- Holds a phone rigidly on a balancing robot; the phone's gyroscope measures the tilt.
- Datum: the phone's middle, seen from its screen; heights from the mounting face.
- Phone: 60 x 125 x 9.5 mm, corner radius 9.5. Its back lies 3 mm up, on foam 1 mm thick when squeezed.
- Keys stand 0.6 mm proud, 27 mm above the middle: 22 mm long on the left, 12 mm on the right. The camera lies 45 mm above the middle.
- Four M2 countersunk screws at x ±23, y -52.5 and +30.5. Two other screws' tips end 0.2 mm behind the mounting face at x ±13.47, y -53.08.
- A separate clamp closes the foot below y -53, with two M3 screws at x ±11, y -69. Below y -63.5 there is 4 mm of room behind the mounting face.
- Load: 16 N on the top edge after a fall.
- One a year.

Lips, windows and grooves on several sides suit sintered PA12, which needs no tool for a single piece and is tough in a fall.

The phone is laid in 6.5 mm low and pushed up under a fixed lip, which covers 5.5 mm of its end. The lip is 2.5 mm thick with a 0.8 mm lead-in. The side walls are 2.2 mm thick, run unbroken up to the lip and stand 2.5 mm above the glass. Each key therefore gets a closed window, and a 0.6 mm groove inside the wall lets it in.

The floor is 2 mm thick, with a 55 x 12 mm window behind the camera and 3.4 mm holes that give the two screw tips room. At the foot a lug, 5.5 mm thick, uses the space behind the mounting face to hold 4 mm threaded inserts for the clamp.

CAD program (build123d, mm):

```python
"""Phone cradle. Open at its foot: the phone is laid on the pad and pushed up under the fixed lip. Windows clear its camera and its keys; both walls run on to the lip and carry it."""

from math import cos, radians
from build123d import *

PITCH = 19.05  # at which the robot's hole pattern repeats
CORNER = 38.1 / 2 * cos(radians(45))  # four holes of that pattern, on a 38.1 circle, lie this far across and up from its middle
M2_HOLE = 2.4
M3_HOLE = 3.4
WHEEL_D = 127
AXLE = WHEEL_D / 2
FOOT = AXLE - PITCH
ARM_LEAD_HOLE = FOOT + 10 * PITCH
CRADLE_COUNTERSINK = 4.7
CRADLE_SCREWS = [(x, z) for x in (-23, 23) for z in (249, 332)]
CRADLE_W, CRADLE_L, CRADLE_R, CRADLE_EDGE, CRADLE_Z = 65, 130, 12, 2, 301.5
CRADLE_FLOOR, CRADLE_WINDOW, CRADLE_WINDOW_Z = 2, (55, 12), 346.5
PHONE_W, PHONE_L, PHONE_T, PHONE_R, PHONE_PLAY = 60, 125, 9.5, 9.5, 0.3
KEYS, KEY_AT, KEY_W, KEY_PROUD = {-1: 22, 1: 12}, 27, 2.2, 0.6  # lengths of the volume and the power key, and their place above the middle
KEY_WINDOW = 6
KEY_MARGIN = 1.5
LIP, LIP_T, LIP_LEAD_IN = 5.5, 2.5, 0.8  # square lips over both ends of the phone
PHONE_PAD_T = 1.5
PHONE_PAD_SQUEEZE = 0.5
LUG = (32, 10)
LUG_R = 3
LUG_UNDER = 3.5
LUG_AT = -CRADLE_L / 2 - 4
CLAMP_SCREWS = [(x, LUG_AT) for x in (-11, 11)]
INSERT = (4, 4)
PHONE_SLIDE = LIP + 1  # the phone is laid in this far below its place
PHONE_BACK = CRADLE_FLOOR + PHONE_PAD_T - PHONE_PAD_SQUEEZE
CRADLE_DEPTH = PHONE_BACK + PHONE_T + LIP_T
CRADLE_SPLIT = CRADLE_R - CRADLE_L / 2  # below this the walls belong to the clamp
POWER_SCREWS = [(x, ARM_LEAD_HOLE + CORNER) for x in (-CORNER, CORNER)]  # the two other screws, which hold a power board and come from behind the mounting face
ON_BASE = (Align.CENTER, Align.CENTER, Align.MIN)


def phone_shell():
    """Floor, walls and a square lip over each end of the phone: what cradle and clamp make together."""
    pocket = (PHONE_W + 2 * PHONE_PLAY, PHONE_L + 2 * PHONE_PLAY, PHONE_R + PHONE_PLAY)
    with BuildPart() as shell:
        with BuildSketch():
            RectangleRounded(CRADLE_W, CRADLE_L, CRADLE_R)
        extrude(amount=CRADLE_DEPTH)
        fillet(shell.edges().group_by(Axis.Z)[0], CRADLE_EDGE)
        fillet(shell.edges().group_by(Axis.Z)[-1], CRADLE_EDGE / 2)
        with BuildSketch(Plane.XY.offset(CRADLE_FLOOR)):
            RectangleRounded(*pocket)
        extrude(amount=CRADLE_DEPTH - CRADLE_FLOOR - LIP_T, mode=Mode.SUBTRACT)
        with BuildSketch(Plane.XY.offset(CRADLE_DEPTH)):
            RectangleRounded(*pocket)
            Rectangle(CRADLE_W, PHONE_L - 2 * LIP, mode=Mode.INTERSECT)
        extrude(amount=-LIP_T, mode=Mode.SUBTRACT)
    return shell.part


lip_edge, lip_face, key_height = PHONE_L / 2 - LIP, CRADLE_DEPTH - LIP_T, PHONE_BACK + PHONE_T / 2
with BuildPart() as cradle:
    add(phone_shell())
    with Locations((0, CRADLE_SPLIT, CRADLE_FLOOR)):
        Box(2 * CRADLE_W, 2 * CRADLE_R, CRADLE_DEPTH, align=(Align.CENTER, Align.MAX, Align.MIN), mode=Mode.SUBTRACT)
    with BuildSketch(Plane.YZ):
        Polygon((lip_edge, lip_face), (lip_edge + LIP_LEAD_IN, lip_face), (lip_edge, lip_face + LIP_LEAD_IN), align=None)
    extrude(amount=PHONE_W / 2 - LIP / 2, both=True, mode=Mode.SUBTRACT)
    for side, length in KEYS.items():
        with BuildSketch(Plane.YZ):
            with Locations((KEY_AT, key_height)):
                SlotOverall(length + 2 * KEY_MARGIN, KEY_WINDOW)
        extrude(amount=side * CRADLE_W, mode=Mode.SUBTRACT)
        with Locations((side * PHONE_W / 2, KEY_AT - PHONE_SLIDE, key_height - KEY_W)):  # the key's way in, down the inside of the wall
            Box(2 * (KEY_PROUD + PHONE_PLAY), length + 2 * KEY_MARGIN, CRADLE_DEPTH, align=ON_BASE, mode=Mode.SUBTRACT)
    with BuildSketch():
        with Locations((0, CRADLE_WINDOW_Z - CRADLE_Z)):
            RectangleRounded(*CRADLE_WINDOW, 1)
    extrude(amount=CRADLE_FLOOR, mode=Mode.SUBTRACT)
    with BuildSketch(Plane.XY.offset(CRADLE_FLOOR)):
        with Locations((0, LUG_AT + LUG_R / 2)):
            RectangleRounded(LUG[0], LUG[1] + LUG_R, LUG_R)
    extrude(amount=-CRADLE_FLOOR)
    with BuildSketch():
        with Locations((0, LUG_AT)):
            RectangleRounded(*LUG, LUG_R)
    extrude(amount=-LUG_UNDER)
    with Locations(*CLAMP_SCREWS):
        Hole(INSERT[0] / 2)
    with Locations(*[(x, z - CRADLE_Z) for x, z in POWER_SCREWS]):
        Hole(M3_HOLE / 2)  # room for the tips of the power board's screws
    with Locations(*[(x, z - CRADLE_Z, CRADLE_FLOOR) for x, z in CRADLE_SCREWS]):
        CounterSinkHole(M2_HOLE / 2, CRADLE_COUNTERSINK / 2, depth=CRADLE_FLOOR, counter_sink_angle=90)  # ISO 10642 M2

result = cradle.part
```
